A robot's shoulder reducer hangs from this plate, which closes the top of the base column. Heights count from the column's top, positions from the shoulder axis, x forward. The column has M8 threads at x 92, y ±39.5 and x 40, -40, -120, y ±77, and 5 mm dowels standing 7 mm proud at (-130.5, 40) and (95.5, 0). Its outline is 235 x 170 mm, from x -135 to 100, with both front corners cut off by 40 mm at 45°. The reducer's 142 mm ring must seat 8 mm up; it has twelve M5 screws from below on a 132 mm circle, the first at 15°, and its 110 mm output turns through the plate. The arm's underside passes at 22 mm. Under it a 16 mm bolt head at 125 mm radius, reaching down to 10.4 mm, must meet a 16 x 12 x 10 mm urethane block at 133° either way. Two M6 threads at (-124, ±60) take a transport bracket. Loads are 580 N m tilting and 390 N m twist. 1,200 a year.

The plate locates the reducer, holds it against tilting and stops the arm, all within 22 mm. It is milled from 6061-T6, 19 mm thick, which leaves 3 mm under the arm.

A 142 mm seat, 8 mm deep from below, centres the reducer, and a 112 mm bore gives its output 1 mm all round. The 11 mm of metal above the seat is tapped M5 right through. At 580 N m the most loaded screw carries about 4 × 580 / (12 × 0.132) = 1.5 kN.

The M8 heads sit in pockets 8 mm deep, level with the top and open at the edge for the cutter. A notch in each side lets the stop bolt in, and beside it a 9 mm deep pocket backs the urethane block against 390 / 0.125 = 3.1 kN.

One dowel has a round hole and the other a slot 1 mm longer than wide, so spacing errors do not jam. That slot leaves only 1.5 mm of wall at the front.

CAD program (CadQuery, mm):

```python
"""Top plate."""

import math
import cadquery as cq

J1_RANGE = 132
PITCH = {3: 0.5, 4: 0.7, 5: 0.8, 6: 1, 8: 1.25, 10: 1.5}
TAP_DRILL = {3: 2.5, 4: 3.3, 5: 4.2, 6: 5, 8: 6.8, 10: 8.5}
CLEAR = {3: 3.4, 4: 4.5, 5: 5.5, 6: 6.6, 8: 9, 16: 17.5}
CAP_HEAD = {3: (5.5, 2.5), 4: (7, 3), 5: (8.5, 4), 6: (10, 5), 8: (13, 6), 10: (16, 8), 16: (24, 14)}  # ISO 4762: diameter, key
REAM_STOCK, REAM_UNDER = 0.2, 1  # a reamer's drill is so much smaller, and goes so much deeper
LEAD_IN = 0.5
DOWEL_SLIP = 0.02
DOWEL_FLOAT = 1  # the second of two dowels lies in a slot that is so much longer
THREAD = {3: 8, 4: 9, 6: 12, 8: 18}  # depth of blind threads
COL_FRONT = 100
COL_REAR = -135
COL_W = 170
COL_CHAMFER = 40
COL_SCREWS = [(x, s * y) for x, y in ((92, 39.5), (40, 77), (-40, 77), (-120, 77)) for s in (1, -1)]
COL_DOWEL, COL_DOWELS, COL_DOWEL_DEPTH = 5, [(-130.5, 40), (95.5, 0)], 9  # at both ends of the column
TOP_T, TOP_POCKET, TOP_SEAT = 19, (16.5, 8), 8
TOP_NOTCH, TOP_NOTCH_R = [(-68, 85), (-84, 71.5), (-97, 85)], 6.5  # its rear flank holds the buffer of the J1 stop
TOP_HOLES = [(-124, 60), (-124, -60)]  # M6, for the transport bracket
RED_D = 142
RED_PCD = 132
RED_SCREWS = 12
RED_FIRST = 15
PAD = (16, 12, 10)
PAD_CORNER = 2
PAD_PLAY = 0.25
J1_PAD_R, J1_PAD_TURN, J1_PAD_SINK = 122, J1_RANGE + 1, 9  # the bolt touches its buffer at that angle
HUB_BORE = 112


def both_sides(half):
    """A whole outline from its half at +y."""
    return [*half, *[(x, -y) for x, y in half[::-1]]]


def tapped(body, places, d):
    """Threads at the major diameter; a blind one is drilled three pitches deeper."""
    body = body.pushPoints(places).hole(d, THREAD[d])
    return body.pushPoints(places).hole(TAP_DRILL[d], THREAD[d] + 3 * PITCH[d])


COL_OUTLINE = both_sides([(COL_FRONT, COL_W / 2 - COL_CHAMFER), (COL_FRONT - COL_CHAMFER, COL_W / 2), (COL_REAR, COL_W / 2)])
TOP_OUTLINE = both_sides([*COL_OUTLINE[:2], *TOP_NOTCH, COL_OUTLINE[2]])


def pocket_way(x, y):
    """The direction in which a screw pocket of the top plate opens."""
    return 0 if x > COL_FRONT - COL_CHAMFER else math.copysign(90, y)


PAD_POCKET = (PAD[0] + 2 * PAD_PLAY, PAD[1] + 2 * PAD_PLAY)

top = cq.Workplane("XY", origin=(0, 0, TOP_T))
bottom = cq.Workplane("XY")

plate = (
    cq.Workplane("XY")
    .polyline(TOP_OUTLINE)
    .close()
    .extrude(TOP_T)
    .edges("|Z")
    .filter(lambda e: abs(e.Center().x - TOP_NOTCH[1][0]) < 0.1)
    .fillet(TOP_NOTCH_R)
)

# screw pockets, open to the rim
pockets = [
    cq.Location((x, y, 0), (0, 0, 1), pocket_way(x, y)) * cq.Location((TOP_POCKET[0] / 2, 0, 0))
    for x, y in COL_SCREWS
]
plate = (
    plate.copyWorkplane(top)
    .pushPoints(pockets)
    .slot2D(2 * TOP_POCKET[0], TOP_POCKET[0])
    .cutBlind(-TOP_POCKET[1])
    .pushPoints(COL_SCREWS)
    .hole(CLEAR[8], TOP_T)
)
plate = tapped(plate.copyWorkplane(top), TOP_HOLES, 6)
plate = plate.copyWorkplane(top).pushPoints([(0, 0)]).hole(HUB_BORE, TOP_T)

# seat of the reducer
plate = plate.copyWorkplane(bottom).circle(RED_D / 2).cutBlind(TOP_SEAT)
plate = plate.cut(cq.Workplane(obj=cq.Solid.makeCone(RED_D / 2 + LEAD_IN, RED_D / 2 - LEAD_IN, 2 * LEAD_IN)))
plate = (
    plate.copyWorkplane(top)
    .polarArray(RED_PCD / 2, RED_FIRST, 360, RED_SCREWS)
    .hole(5, TOP_T - TOP_SEAT)
)

# a hole and a slot for the column's two dowels
(x0, y0), (x1, y1) = COL_DOWELS
plate = (
    plate.copyWorkplane(bottom)
    .pushPoints([(x0, y0)])
    .circle((COL_DOWEL + DOWEL_SLIP) / 2)
    .cutBlind(COL_DOWEL_DEPTH)
    .pushPoints([(x0, y0)])
    .circle((COL_DOWEL - REAM_STOCK) / 2)
    .cutBlind(COL_DOWEL_DEPTH + REAM_UNDER)
    .pushPoints([(x1, y1)])
    .slot2D(
        DOWEL_FLOAT + COL_DOWEL + DOWEL_SLIP,
        COL_DOWEL + DOWEL_SLIP,
        math.degrees(math.atan2(y1 - y0, x1 - x0)),
    )
    .cutBlind(COL_DOWEL_DEPTH)
)

# seats of the J1 buffers
pad_seat = (
    cq.Workplane("XY")
    .box(*PAD_POCKET, J1_PAD_SINK, centered=(True, True, False))
    .edges("|Z")
    .fillet(PAD_CORNER + PAD_PLAY)
)
for s in (1, -1):
    plate = plate.cut(
        pad_seat.translate((J1_PAD_R, s * (CAP_HEAD[10][0] + PAD[1]) / 2, TOP_T - J1_PAD_SINK))
        .rotate((0, 0, 0), (0, 0, 1), s * J1_PAD_TURN)
    )

result = plate
```
